Rain must not creep between two aluminium castings: the hollow neck of a pipe-mounted switch and the flat floor of the case screwed on top. We need the gasket for that joint, 30,000 a year.

Positions are from the neck's centre. Four M5 screws pass through on a 35 mm square, into bosses 10.1 mm across at the joint. The neck is 41.1 mm in diameter there. In its middle stands a seal seat 24.4 mm across, holding a 19.8 mm steel retainer that must touch the case floor directly. A pivot pin 24 mm long lies across the centre at the joint.

When the screws are tight the castings should stand 0.4 mm apart. This distance also sets the squeeze on a water seal below, so it must not creep. The case floor is 68.5 × 110 mm. No water pressure reaches this joint.

Because the joint sets another seal's squeeze, soft rubber is out. I use NBR-bound fibre jointing. Four M5 screws at about 3.5 kN each put some 23 MPa on the 600 mm² that bears, and common grades give only about 8% under that. A 0.5 mm sheet would thus hold the castings about 0.46 mm apart, 0.06 mm too far. The sheet is therefore 0.4 mm thick, which settles at about 0.37 mm, within 0.03 mm of the distance wanted.

It is a 45 mm square with 5 mm corners, cut on a steel-rule die. That covers the neck, and surrounds the screws so that rain can't follow them. The screw holes are 5.5 mm, and leave 2.25 mm of sheet to the nearest edge, enough to cut and handle without tearing.

The central opening is 25 mm. It clears the seal seat, the retainer and both ends of the pin, so that the retainer meets the case floor metal to metal.

The part in FreeCAD (millimetres):

```python
"""Neck gasket. It keeps rain out of the joint between the neck and the case floor."""

import FreeCAD as App
import Part
from FreeCAD import Vector

BOSS_GRID = (35, 35, 2, 2)
NECK_GASKET = (45, 45)
NECK_GASKET_R = 5
NECK_GASKET_T = 0.4
BOSS_HOLE = 5.5
PIN_L = 24

length, width = NECK_GASKET
gasket = Part.makeBox(
    length, width, NECK_GASKET_T, Vector(-length / 2, -width / 2, 0)
)
corners = [e for e in gasket.Edges if abs(e.tangentAt(e.FirstParameter).z) > 0.9]
gasket = gasket.makeFillet(NECK_GASKET_R, corners)

holes = [Part.makeCylinder(PIN_L / 2 + 0.5, NECK_GASKET_T)]
dx, dy, nx, ny = BOSS_GRID
for i in range(nx):
    for j in range(ny):
        pos = Vector((i - (nx - 1) / 2) * dx, (j - (ny - 1) / 2) * dy, 0)
        holes.append(Part.makeCylinder(BOSS_HOLE / 2, NECK_GASKET_T, pos))

result = gasket.cut(holes)
Part.show(result)
```
